- A pair of these holds the pivot of the lever that moves a vacuum gate valve's carriage, one on each side of the lever.
- Datum: the pivot's axis. The bonnet that carries the arms, of 304L, has its inner face 107 mm away.
- Pivot pin: Ø6 × 8 mm, hardened. It must stay fixed in the arms while the lever turns on it.
- Lever: 4 mm thick, in the middle of a space 9 mm deep between the valve's wall and the sliding carriage.
- Sideways, the valve's side wall is 8.5 mm from the pivot's axis, and the crank's stem 12 mm on the other side.
- Load: with the gate held shut, the lever pulls the pivot away from the bonnet with up to 1,600 N, shared by both arms.
- High vacuum, no grease, bake at 120 °C.
- Quantity: 40 a year.

Space sets the thickness. Beside the 4 mm lever, 2.5 mm remain on each side. An arm of 2 mm leaves 0.1 mm of play to the lever and 0.4 mm to the wall or carriage.

The arm is a flat strip, laser-cut from 17-4PH and welded by its end to the bonnet. The pull runs along the strip, so it needs no ribs or folds.

- **Width 16 mm.** It passes the side wall by 0.5 mm and the stem by 4 mm. At the pin's hole each arm carries 800 / ((16 − 6) × 2) = 40 MPa.
- **Hole 5.98 mm, reamed.** The 6 mm pin is pressed in with 0.02 mm of interference, so it cannot turn or creep out toward the carriage.
- **Length 115 mm.** This is the 107 mm from bonnet to pivot, plus 8 mm of metal beyond the pivot's centre.

Arms and bonnet are cleaned up after welding. The arms are electropolished before that, and before the hole is reamed: polishing takes about 0.01 mm off the hole's wall all round, which would use up the 0.02 mm that holds the pin.

The model, in FreeCAD:

```python
"""Pivot arm, drawn in the valve's axes: the pivot's axis stands at x = 165, y = 76, and the bonnet's inner face at x = 272."""

import FreeCAD as App
import Part
from FreeCAD import Vector

PRESS = 0.02
LOCK_GATE_TOP = 272
LOCK_GATE_PIVOT = (165, 76)
LEVER_PIN_D = 6
LINK_T = 2

x, y = LOCK_GATE_PIVOT
piece = Part.makeBox(LOCK_GATE_TOP - x + 8, 16, LINK_T, Vector(x - 8, y - 8, 0))
hole = Part.makeCylinder((LEVER_PIN_D - PRESS) / 2, LINK_T + 2, Vector(x, y, -1))

result = piece.cut(hole)
Part.show(result)
```
